The picking head of a tote robot turns on a crossed-roller bearing. This part joins head, drive pulley and bearing on one axis, and lets the cables through. Heights are from the top face of the bearing's inner ring.

- Bearing: bore 55 mm, 15 mm deep, eight M5 threads on a 65 mm circle. The fixed outer ring begins at 86 mm diameter.
- Pulley: bore 50 mm, from 6 to 37 mm up, with eight matching holes.
- Head's floor: bore 50 mm, from 37 to 49 mm up. Nothing may stand above it.
- Eight M5 screws from above clamp the whole stack to the bearing.
- Two 6 mm cables pass through the centre and twist by half a turn.
- Loads: 120 N·m tilting, 20 N·m turning.
- 100 a year.

Three bores have to share one axis, so one turned piece pilots them all. It is 6061.

Below, a 54.96 mm pilot enters the bearing by 6 mm. A flange fills the 6 mm under the pulley; at 80 mm across it covers the screw circle and stays clear of the fixed ring. Above it, a 49.96 mm spigot runs through the pulley and 8 mm into the head's floor, ending 4 mm below its top.

The 40 mm bore leaves the cables ample room to twist, and a 5 mm wall in the spigot. Its mouths have 1 mm chamfers so that they don't cut the sheaths.

The flange has eight 5.5 mm clearance holes. Tilting puts 4 × 120 / (8 × 0.065) = 920 N on the worst screw, well under an M5's preload, so the hub is only squeezed and aluminium is enough.

CAD program (build123d, mm):

```python
"""Swivel hub. Pilots the ring, the pulley and the picker's floor on one axis, and passes the cables."""

import math
from build123d import *

Z = Vector(0, 0, 1)
CUT = Mode.SUBTRACT
CLEARANCE = {3: 3.4, 4: 4.5, 5: 5.5, 6: 6.6, 8: 9}


def frame(origin, z=Z, x=None):
    return Location(Plane(origin, x_dir=x, z_dir=z))


def circle_of(count, pcd, z, start=0):
    angles = [math.radians(start + 360 * k / count) for k in range(count)]
    return [(pcd / 2 * math.cos(a), pcd / 2 * math.sin(a), z) for a in angles]


CARRIAGE_Z = 948
PLATFORM_TOP = 56
RING_BORE = 55
RING_WIDTH = 15
RING_SEAT = 2
HUB_FLANGE, HUB_SPIGOT, HUB_BORE = 6, 50, 40
PICKER_Z = 1054


def rod(d, starts, way, length, mode=Mode.ADD):
    with Locations(*(frame(p, way) for p in starts)):
        Cylinder(d / 2, length, align=(Align.CENTER, Align.CENTER, Align.MIN), mode=mode)


def turned(profile):
    with BuildSketch(Plane.XZ) as section:
        Polygon(*profile, align=None)
    revolve(section.sketch, Axis.Z)


HUB_Z = PLATFORM_TOP - RING_SEAT + RING_WIDTH  # top of the bearing's inner ring, from the datum of the lift carriage under it
HUB_RISE = PICKER_Z - CARRIAGE_Z - HUB_Z

pilot, spigot, bore, top = RING_BORE / 2 - 0.02, HUB_SPIGOT / 2 - 0.02, HUB_BORE / 2, HUB_RISE + 8
with BuildPart() as p:
    turned([(bore, -5), (bore + 1, -6), (pilot - 0.5, -6), (pilot, -5.5), (pilot, 0), (40, 0), (40, HUB_FLANGE), (spigot, HUB_FLANGE), (spigot, top - 0.5), (spigot - 0.5, top), (bore + 1, top), (bore, top - 1)])
    rod(CLEARANCE[5], circle_of(8, 65, 0), Z, HUB_FLANGE, CUT)

result = p.part
```
